- Upright pin that a bought spray gun slides onto.
- Datum: the top of the aluminium arm that it stands on. An M6 screw comes up through the arm and reaches 9 mm above it.
- The gun has a 12 mm hole, 24 mm long, which must sit from 41 to 65 mm up. An M6 set screw in the gun bears on the pin at 54 mm.
- The gun weighs 0.52 kg and is swung about at up to 2 g.
- Wet with paint or glaze, and washed with water every day. The gun is taken off often.
- Made 200 times a year.

Daily washing and a set screw that bites the surface rule out a coated steel pin: the coating would be broken at once. 303 stainless needs no coating and turns easily.

The diameter is 11.96 mm, which slides in the gun's 12 mm hole without rocking. The length is 66 mm, so the pin passes right through the gun and shows about 1 mm above it. A 1 mm chamfer on top helps the gun on.

One M6 thread, 11 mm deep, in the lower end takes the 9 mm of screw. There the pin is weakest, with a modulus of about 157 mm³. At 2 g the gun pulls sideways with about 10 N, some 55 mm up: 560 / 157 = 3.6 MPa. The lower edge has only a 0.3 mm chamfer, so that nearly the whole end stands on the arm.

CAD program (CadQuery, mm):

```python
"""Gun rod, upright on the z axis. Its foot, on the top of the arm, is at z = -116, so a height above the arm is z + 116."""

import math
import cadquery as cq

PLAY = 0.04
DRILL_POINT = 140
PITCH = 1
TAP_DRILL = 5

ROD_D, ROD_FOOT, ROD_TOP = 12, -116, -50
ROD_SCREW_LEVEL, ROD_SCREW_SIZE, ROD_SCREW_LENGTH = -127, 6, 20

# The threads for the screw, which enters at the foot
grip = ROD_FOOT - ROD_SCREW_LEVEL
depth = math.ceil(ROD_SCREW_LENGTH - grip + 1.5 * PITCH)
r, core = ROD_SCREW_SIZE / 2, TAP_DRILL / 2
floor = depth + 2 * PITCH
tip = floor + core / math.tan(math.radians(DRILL_POINT / 2))

blind_tap = (
    cq.Workplane("XZ", origin=(0, 0, ROD_FOOT))
    .polyline([(0, 0), (r, 0), (r, depth), (core, depth), (core, floor), (0, tip)])
    .close()
    .revolve(360, (0, 0), (0, 1))
)

result = (
    cq.Workplane("XY", origin=(0, 0, ROD_FOOT))
    .circle((ROD_D - PLAY) / 2)
    .extrude(ROD_TOP - ROD_FOOT)
    .faces("<Z").edges().chamfer(0.3)
    .faces(">Z").edges().chamfer(1)
    .cut(blind_tap)
)
```
